Above the cut, a meat saw's blade must be covered in front and on the right by a piece that rides with the blade guide, 1,000 a year. From the M5 thumb screw's axis at the front face of the guide's bracket, this bracket reaches 6 mm left, 14 mm right and 12 mm up, and the screw clamps a guide block in front; its top lies 10 mm up and, level with the face, runs from 44 to 6.5 mm left, with a blade gap from 17.4 to 11.4 mm left. The blade's middle is 11.75 mm left, with its teeth 3.5 mm and its back 19.5 mm behind the face; the head's underside is 61 to 146 mm up as the guide moves, with a slot there that runs 17 mm back, 24 mm at the blade, and, at the face, from 20 mm left to 2 mm right, narrowing to 19 and 1 mm at its end; the guide rod's block fills it from 5 mm left on. It comes off daily by hand for washing.

An angle of thin sheet covers two sides of the blade and still fits the head's slot. It is laser cut from 1.5 mm stainless 304 and bent once, and a small piece of the same sheet is welded on. The seam is welded through, ground flush and pickled, which suits daily washing.

The front strip lies in the plane of the bracket's face, 3.5 mm before the teeth. The bent side stands 3 mm to the right of the blade and reaches 16 mm back, past the teeth and 1 mm short of the slot's end. The top is 154 mm up, so with the guide at its lowest 8 mm still stands inside the head and no gap opens.

A tab with a 5.5 mm hole is clamped between block and bracket by the thumb screw, so the guard needs no fastener of its own. Its weight lies left of the screw and would turn it, so a small foot rests on the block's top, left of the blade's gap. The bend starts 2 mm above the cross band, which keeps the corner from tearing.

By itself, the bent side leaves the blade's right side bare from 10 to 20 mm up, and above the bracket a fingertip finds an 8 mm opening 4.5 mm from the blade. The side can't be cut longer, as the cross band takes that place in the flat sheet. So a piece of the same sheet, 14 mm wide and 9 mm high, is butt-welded under it after bending, from 2 to 16 mm back, and ends 1 mm above the block. The 2 mm left between this piece and the cross band is too narrow for a fingertip. The side's lower corner is square to meet the piece, whose lower rear corner has a 3 mm radius.

The part in CadQuery (millimetres):

```python
"""Guard. The thumb screw's axis meets the bracket's front face at x = 117, y = 36, z = 0; x runs right, y back and z up."""

from math import cos, radians, sin
import cadquery as cq

BRACKET_X = (111, 131)
BRACKET_Y = (36, 69)
BLOCK_H = 20
GUARD_X, GUARD_Y, GUARD_T, GUARD_FOOT, GUARD_H = (98, 110), 52, 1.5, (9, 4), 154  # its top runs into the head
BLOCK_X = (73, 123)
THUMB_X = 117
PIECE_FRONT, PIECE_GAP = 2, 1  # the welded piece starts behind the bracket's face, and ends above the block

t, low, inner = GUARD_T, BLOCK_H / 2, BRACKET_Y[0]
edge = GUARD_X[1] - 2 * t

plate = (
    cq.Workplane("XZ", origin=(0, inner, 0))
    .polyline([
        (GUARD_X[0] - GUARD_FOOT[0], low),
        (BRACKET_X[0], low),
        (BRACKET_X[0], -low),
        (BLOCK_X[1], -low),
        (BLOCK_X[1], low + 8),
        (edge, low + 8),
        (edge, GUARD_H),
        (GUARD_X[0], GUARD_H),
        (GUARD_X[0], low + GUARD_FOOT[1]),
        (GUARD_X[0] - GUARD_FOOT[0], low + GUARD_FOOT[1]),
    ])
    .close()
    .moveTo(THUMB_X, 0)
    .circle(2.75)
    .extrude(t)
)

# The bend, inner radius t, and the leg behind it
tall = GUARD_H - low - 10
s, c = sin(radians(45)), cos(radians(45))
leg = (
    cq.Workplane("XY", origin=(0, 0, GUARD_H - tall))
    .moveTo(edge, inner - t)
    .threePointArc((edge + 2 * t * s, inner + t - 2 * t * c), (GUARD_X[1], inner + t))
    .lineTo(GUARD_X[1], GUARD_Y)
    .lineTo(GUARD_X[1] - t, GUARD_Y)
    .lineTo(GUARD_X[1] - t, inner + t)
    .threePointArc((edge + t * s, inner + t - t * c), (edge, inner))
    .close()
    .extrude(tall)
    .faces(">Y")
    .edges(">Z")
    .fillet(3)
)

# The piece butt-welded under the leg after bending, which covers the blade down to the block
piece = (
    cq.Workplane("XY", origin=(GUARD_X[1] - t, inner + PIECE_FRONT, low + PIECE_GAP))
    .box(t, GUARD_Y - inner - PIECE_FRONT, GUARD_H - tall - low - PIECE_GAP, centered=False)
    .faces(">Y")
    .edges("<Z")
    .fillet(3)
)

result = plate.union(leg).union(piece)
```
